- Catches a quarter-turn latch and gives a sheet-steel cabinet door its closed position.
- Depths are from the shut door's inner face, heights from the latch axis:
  - steel post, to which the part is welded: 40 mm deep
  - latch cam: 4 mm thick, 16 mm wide, front face 14.5 mm deep
- The cam swings down from upright to level. The part stands 34 mm to the side of the latch axis, and the cam reaches 42 mm.
- The door may arrive slightly proud and should be drawn in.
- 50 N pull on the door's edge.
- 1,200 a year, four per cabinet.

Door stop and latch catch should agree with each other, so one plate does both jobs. It is laser cut from 6 mm S235 and welded to the post by its straight edge.

Its outer end lies at depth 0, where the door skin lands on it. A notch from 14.3 to 20.3 mm deep takes the 4 mm cam: 0.2 mm of play on the pulling side keeps the door from rattling, and 1.8 mm behind lets the cam enter. Toward the top the pulling side slopes outward by 2.5 mm, so a door that stands proud is drawn in as the cam turns down.

The notch's floor is 8 mm below the axis, half the cam's width, and stops the cam level. A 50 N pull bends the tongue in front with only a few MPa.

The model, in build123d:

```python
"""Latch keeper. The door shuts on its end, and the cam turns down into its notch"""

from build123d import *

POST_W = 60
POST_X = 308
POST_OUTSIDE = POST_X + POST_W / 2
PANEL_T = 1.5
PANEL_X = 378
HINGE_T = 6
LATCH_GRIP = 16
CAM_T = 4
CAM_W = 16


def corners(points, lead):
    """The points anticlockwise, with a chamfer of lead on each square outside corner."""
    if sum(a[0] * b[1] - b[0] * a[1] for a, b in zip(points, points[1:] + points[:1])) < 0:
        points = points[::-1]
    out = []
    for before, here, after in zip(points[-1:] + points, points, points[1:] + points[:1]):
        p = Vector(*here[:2])
        u, v = p - Vector(*before[:2]), Vector(*after[:2]) - p
        if lead and len(here) == 2 and p.X > 0 and u.normalized().cross(v.normalized()).Z > 0.999:
            size = min(lead, 0.4 * u.length, 0.4 * v.length)
            out += [tuple(p - u.normalized() * size)[:2], tuple(p + v.normalized() * size)[:2]]
        else:
            out.append(here)
    return out


def outline(points, plane=Plane.XY, lead=0):
    """A closed sketch through (u, v) or (u, v, corner radius)."""
    points = corners(list(points), lead)
    with BuildSketch(plane) as sketch:
        Polygon(*[p[:2] for p in points], align=None)
        for u, v, radius in (p for p in points if len(p) == 3 and p[2]):
            fillet(sketch.vertices().sort_by_distance((u, v, 0))[0], radius)
    return sketch.sketch


post, near, floor = POST_OUTSIDE - PANEL_X, PANEL_T - LATCH_GRIP + 0.2, -CAM_W / 2
far = near - CAM_T - 2
with BuildPart() as keeper:
    extrude(outline([(post, -22), (0, -22, 2), (0, 6, 2), (near + 2.5, 6), (near, 0), (near, floor), (far, floor), (far, 6, 2), (post, 6)]), HINGE_T)

result = keeper.part
```
